This is the power button of a toy quadcopter: a thumb presses it, and it works a small switch on the circuit board. It must not switch anything when the aircraft lands on its back on a flat floor.

Measure heights from the floor, on the button's own axis. The board's top is at z 28.6. On it sits the switch, 2.9 wide across the aircraft and 3.9 long, with its plunger's top at z 30.6; it closes with 3.5 N after 0.25. Some switches stand lower or travel further, so up to 0.45 of press must remain possible. Beyond that the board may be touched, as it is supported there.

The cover's top is at z 40. Its hole is 10.1 across and its guide ends at z 36. On the front side a rib 1 wide hangs down to z 33.7, from 5.15 outward, and a boss stands 6.2 away. The button goes in from below. 200,000 a year.

The crown ends at z 39.7, 0.3 under the cover, so a flat floor can't press it. At 9.8 across, the button has 0.15 of play all round in its guide.

I mould it in ABS as a hollow cap with walls of about 1 mm, which keeps sink marks off most of the visible face. A stem 2.2 across comes down the middle and just touches the plunger. It is nearly twice as thick as the crown, which is 1.2 there, so a sink mark can show in the middle. The mould therefore gets a fine spark-eroded grain over the crown, on which a shallow mark hardly shows. At the lower rim a flange, 11.4 across, stays 0.3 below the guide. It keeps the button in, yet the cover never holds the switch down. A slot 1.4 wide in the flange runs on the cover's rib and stops the button turning.

It has to stay aligned because two feet straddle the switch, 3.6 apart inside for its 2.9 width. They end 0.5 over the board, so a low switch with a long travel still closes before they land. An ordinary switch bottoms first and takes a hard push itself.

The part in FreeCAD (millimetres):

```python
"""Button."""

import math
import FreeCAD as App
import Part
from FreeCAD import Vector

DRAFT = math.tan(math.radians(0.6))
PLAY = 0.2  # between two mouldings
COVER_TOP = 40
COVER_WALL = 1
BUTTON_D = 9.8
BUTTON_CROWN = COVER_TOP - 0.3  # a fall on its back doesn't press it
COLLAR_END = COVER_TOP - 4  # the cover guides the button down to here
BUTTON_FREE = 0.3  # over its flange, so that the cover never holds the switch down
BUTTON_FLANGE_D = 11.4
BUTTON_FLANGE_Z = COLLAR_END - BUTTON_FREE - COVER_WALL
BUTTON_STEM_D = 2.2
BUTTON_FORK = (5.6, 3.6)  # outside and inside: its feet straddle the switch and land on the board, where it is supported
BUTTON_STOP = 0.5  # under the fork's feet: a low switch with a long travel still closes before they land
KEY_W = 1  # a rib of the cover keeps the button from turning
BOARD_Z = 27.8
BOARD_T = 0.8
BOARD_TOP = BOARD_Z + BOARD_T
SWITCH_H = 2


def block(x0, x1, y0, y1, z0, z1):
    """A drafted block, of this outline at z0 and narrower at z1."""
    wires = []
    for z, d in ((z0, 0), (z1, abs(z1 - z0) * DRAFT)):
        corners = [(x0 + d, y0 + d), (x1 - d, y0 + d), (x1 - d, y1 - d), (x0 + d, y1 - d), (x0 + d, y0 + d)]
        wires.append(Part.makePolygon([Vector(x, y, z) for x, y in corners]))
    return Part.makeLoft(wires, True, True)


flange_z, flange_top = BUTTON_FLANGE_Z, BUTTON_FLANGE_Z + COVER_WALL
hollow, rim = BUTTON_CROWN - COVER_WALL - 0.2, BUTTON_CROWN - 0.25
r, press, foot = BUTTON_D / 2, BOARD_TOP + SWITCH_H, BOARD_TOP + BUTTON_STOP
outer, inner = (size / 2 for size in BUTTON_FORK)

points = [(0, BUTTON_CROWN), (0, press), (BUTTON_STEM_D / 2 - 0.1, press), (BUTTON_STEM_D / 2, hollow), (r - COVER_WALL - 0.05, hollow),
          (r - COVER_WALL, flange_z), (BUTTON_FLANGE_D / 2, flange_z), (BUTTON_FLANGE_D / 2, flange_top), (r, flange_top), (r - 0.035, rim - 0.2), (r - 0.2, rim)]
points = [Vector(x, 0, z) for x, z in points]

# the crown is a sphere centred on the axis
crown_h = BUTTON_CROWN - rim
crown_r = ((r - 0.2) ** 2 + crown_h ** 2) / (2 * crown_h)
half = math.asin((r - 0.2) / crown_r) / 2
middle = Vector(crown_r * math.sin(half), 0, BUTTON_CROWN - crown_r * (1 - math.cos(half)))
crown = Part.Arc(points[-1], middle, points[0]).toShape()

profile = Part.Face(Part.Wire(Part.makePolygon(points).Edges + [crown]))
button = profile.revolve(Vector(0, 0, 0), Vector(0, 0, 1), 360)
button = button.fuse(block(-outer - 0.1, outer + 0.1, -0.6, 0.6, hollow, foot)).removeSplitter()

gap = [(-inner - 0.15, foot), (inner + 0.15, foot), (inner, foot + 0.4), (inner - 0.03, press), (0.03 - inner, press), (-inner, foot + 0.4), (-inner - 0.15, foot)]
gap = Part.Face(Part.makePolygon([Vector(x, -1, z) for x, z in gap]))
button = button.cut(gap.extrude(Vector(0, 2, 0)))
button = button.cut(block(-KEY_W / 2 - PLAY, KEY_W / 2 + PLAY, -BUTTON_FLANGE_D, -r - 0.05, flange_top, flange_z))

result = button.removeSplitter()
Part.show(result)
```
